This plate ties the two cheeks of the yoke together and carries one gripper, with its air. Face z 0 lies on the cheeks; y points to the rear, and the origin is midway between them.

The cheek ends, 30 x 11, are at y ±38.5. Each has M4 threads at x ±10 and an air port at x 0; the rear one also has 6 mm centring sleeves round its screws. On the outer face sits the gripper's adapter, from y -33.5 to 21 and 64 wide. It takes M4 screws at (±26, 16) and (±26, -2) and 4 mm dowels at (±26, -16). Front air must come out at (0, -27.1), rear air at (-19.3, -4.3). A fixed hose fitting lies 20 to one side of the middle at y 33 to 42, and must pass.

A loaded gripper puts about 1.4 N m on it at rest and about 4 in a hard robot move. Air 7 bar. Every gram swings. 400 a year.

The loads are small, so air lines and screw heads set the thickness: 8 mm of 6061-T6, milled and black anodised. M4 heads sink 4.2 and leave 3.8 under them, or 1.6 where a sleeve's seat comes from below.

The plate is 88 long and 63 wide in the middle, where it backs the adapter. Towards the cheeks it narrows to 30, the width of a limb. At full width it would strike the hose fitting 20 from the middle.

Front air has to move 11.4 mm while it crosses the plate. A 2.5 mm hole, drilled at 55 degrees, does that; it meets a straight drilling over the cheek's port, which is plugged on the outside. Rear air has further to go: a single 4.2 mm drilling starts in the rear edge at half thickness, passes over the inlet and ends at the outlet. It leaves 1.9 of metal above and below, and one plug closes it. Both slanted holes need a jig, which is cheaper than milled channels with a lid.

A pocket 27 x 34 and 5.5 deep, set off centre to miss the rear air line, saves weight.

The part in FreeCAD (millimetres):

```python
"""Cross plate."""

import FreeCAD as App
import Part
from FreeCAD import Vector
from math import radians, tan

PITCH = {4: 0.7, 5: 0.8}
CLEAR = {4: 4.5}
CAP_SEAT = (7.5, 4.2)  # counterbore for an M4 cap screw
LEAD = 0.3  # lead-in at small seats
AIR_D = 2.5
SLEEVE_D = 6
SLEEVE_L = 3
CHEEK_Y = 33
CHEEK_T = 11
LIMB_W = 30
LIMB_SCREW = 10
LIMB_Y = CHEEK_Y + CHEEK_T / 2
CROSS_L, CROSS_W, CROSS_T, CROSS_FLAT, CROSS_FILLET = 2 * (CHEEK_Y + CHEEK_T), 63, 8, 42, 3.5
CROSS_ROW_Y = 16
CROSS_POCKET, CROSS_POCKET_AT, CROSS_POCKET_DEPTH = (27, 34, 6.5), (7, -4), 5.5  # saves weight
SLANT = 55  # of the opening line through the cross plate
OPEN_PORT_Y = -LIMB_Y + CROSS_T * tan(radians(SLANT))
GRIPPER_Y = -18
MOUNT_X = 26
MOUNT_Y = 16
RISER = (19.3, 13.7)
PZ = Vector(0, 0, 1)
NZ = Vector(0, 0, -1)
BOTH = (1, -1)
RUN_IN = 2  # a slanted hole is begun that far outside its face


def bore(
    spots,
    along,
    d,  # of the drill
    deep,  # of its full diameter
    point=140,
    tap=(),  # size, depth
    ream=(),  # diameter, depth
    seat=(),  # diameter and depth of a flat counterbore
    mouth=0,  # diameter of a 90 degree countersink or lead-in
):
    """Equal holes: their mouths, their way into the metal, and the steps that they are cut in."""
    tip = deep + d / 2 * tan(radians(90 - point / 2))
    steps = [s for s in (seat, tap, ream, (d, deep)) if s]
    corners, z = [(0, 0)], 0
    if mouth:
        z = (mouth - steps[0][0]) / 2
        corners += [(mouth / 2, 0)]
    for diameter, depth in steps:
        if depth > z:
            corners += [(diameter / 2, z), (diameter / 2, depth)]
            z = depth
    corners += [(0, tip), (0, 0)]
    profile = Part.Face(Part.makePolygon([Vector(r, 0, h) for r, h in corners]))
    solid = profile.revolve(Vector(0, 0, 0), PZ, 360)
    turn = App.Rotation(PZ, along)
    return [solid.transformed(App.Placement(Vector(*spot), turn).toMatrix()) for spot in spots]


def tapped(spots, along, size, thread, deep=None):
    pitch = PITCH[size]
    return bore(spots, along, round(size - pitch, 2), deep or thread + 2 * pitch, tap=(size, thread))


def reamed(spots, along, d, depth, **more):
    return bore(spots, along, round(d - 0.2, 1), depth + 0.5, ream=(d, depth), mouth=round(d + 2 * LEAD, 1), **more)


def slanted(mouth, goal, d, past=0.5, **more):
    """From a point on a face to that far past its goal, drilled in a jig."""
    line = Vector(*goal) - Vector(*mouth)
    length = line.Length
    line.normalize()
    return bore([Vector(*mouth) - line * RUN_IN], line, d, RUN_IN + length + past, point=118, **more)


def sleeve_seat(spots, along):
    return reamed(spots, along, SLEEVE_D, SLEEVE_L / 2 + 0.2, point=180)


CLOSE_PORT = (-RISER[0], GRIPPER_Y + RISER[1])
LIMB_SCREWS = [(a * LIMB_SCREW, b * LIMB_Y) for a in BOTH for b in BOTH]
LIMB_SLEEVES = [(s * LIMB_SCREW, LIMB_Y) for s in BOTH]
ADAPTER_SCREWS = [(s * MOUNT_X, CROSS_ROW_Y) for s in BOTH]
MOUNT_SCREWS = [(s * MOUNT_X, GRIPPER_Y + MOUNT_Y) for s in BOTH]
MOUNT_DOWELS = [(s * MOUNT_X, -CROSS_ROW_Y) for s in BOTH]
CLOSING_MOUTH = (-CLOSE_PORT[0] * (CROSS_L / 2 - LIMB_Y) / (LIMB_Y - CLOSE_PORT[1]), CROSS_L / 2, CROSS_T / 2)
CLOSING_LINE = slanted(CLOSING_MOUTH, (*CLOSE_PORT, CROSS_T / 2), 4.2, tap=(5, RUN_IN + 6.5))
CROSS_HOLES = {
    "cheek screws": bore([(x, y, CROSS_T) for x, y in LIMB_SCREWS], NZ, CLEAR[4], CROSS_T + 0.5, seat=CAP_SEAT),
    "sleeve seat": sleeve_seat([(x, y, 0) for x, y in LIMB_SLEEVES], PZ),
    "adapter and gripper screws": tapped([(x, y, CROSS_T) for x, y in ADAPTER_SCREWS + MOUNT_SCREWS], NZ, 4, CROSS_T + 1.5),
    "dowels": reamed([(x, y, CROSS_T) for x, y in MOUNT_DOWELS], NZ, 4, CROSS_T + 0.5),
    "opening line, plugged": tapped([(0, -LIMB_Y, CROSS_T)], NZ, 4, 5.3, deep=CROSS_T + 0.5),
    "opening line": slanted((0, OPEN_PORT_Y, CROSS_T), (0, -LIMB_Y, 0), AIR_D, past=0),
    "closing line": CLOSING_LINE,
    "closing line, inlet": bore([(0, LIMB_Y, 0)], PZ, AIR_D, CROSS_T / 2),
    "closing line, outlet": bore([(*CLOSE_PORT, CROSS_T)], NZ, AIR_D, CROSS_T / 2 + 0.3),
}


def cross_outline():
    quarter = [(CROSS_W / 2, CROSS_FLAT / 2), (LIMB_W / 2, CHEEK_Y), (LIMB_W / 2, CROSS_L / 2)]
    rear = quarter + [(-x, y) for x, y in quarter[::-1]]
    corners = rear + [(-x, -y) for x, y in rear]
    return Part.Face(Part.makePolygon([Vector(x, y, 0) for x, y in corners + corners[:1]]))


part = cross_outline().extrude(PZ * CROSS_T)
inner_corners = [
    e
    for e in part.Edges
    if abs(abs(e.CenterOfMass.x) - LIMB_W / 2) < 0.01 and abs(abs(e.CenterOfMass.y) - CHEEK_Y) < 0.01
]
part = part.makeFillet(CROSS_FILLET, inner_corners)

length, width, radius = CROSS_POCKET
x, y = CROSS_POCKET_AT
pocket = Part.makeBox(
    length, width, CROSS_POCKET_DEPTH, Vector(x - length / 2, y - width / 2, CROSS_T - CROSS_POCKET_DEPTH)
)
pocket = pocket.makeFillet(radius, [e for e in pocket.Edges if e.BoundBox.ZLength > 1])
part = part.cut(pocket)

for holes in CROSS_HOLES.values():
    part = part.cut(holes)

result = part.removeSplitter()
Part.show(result)
```
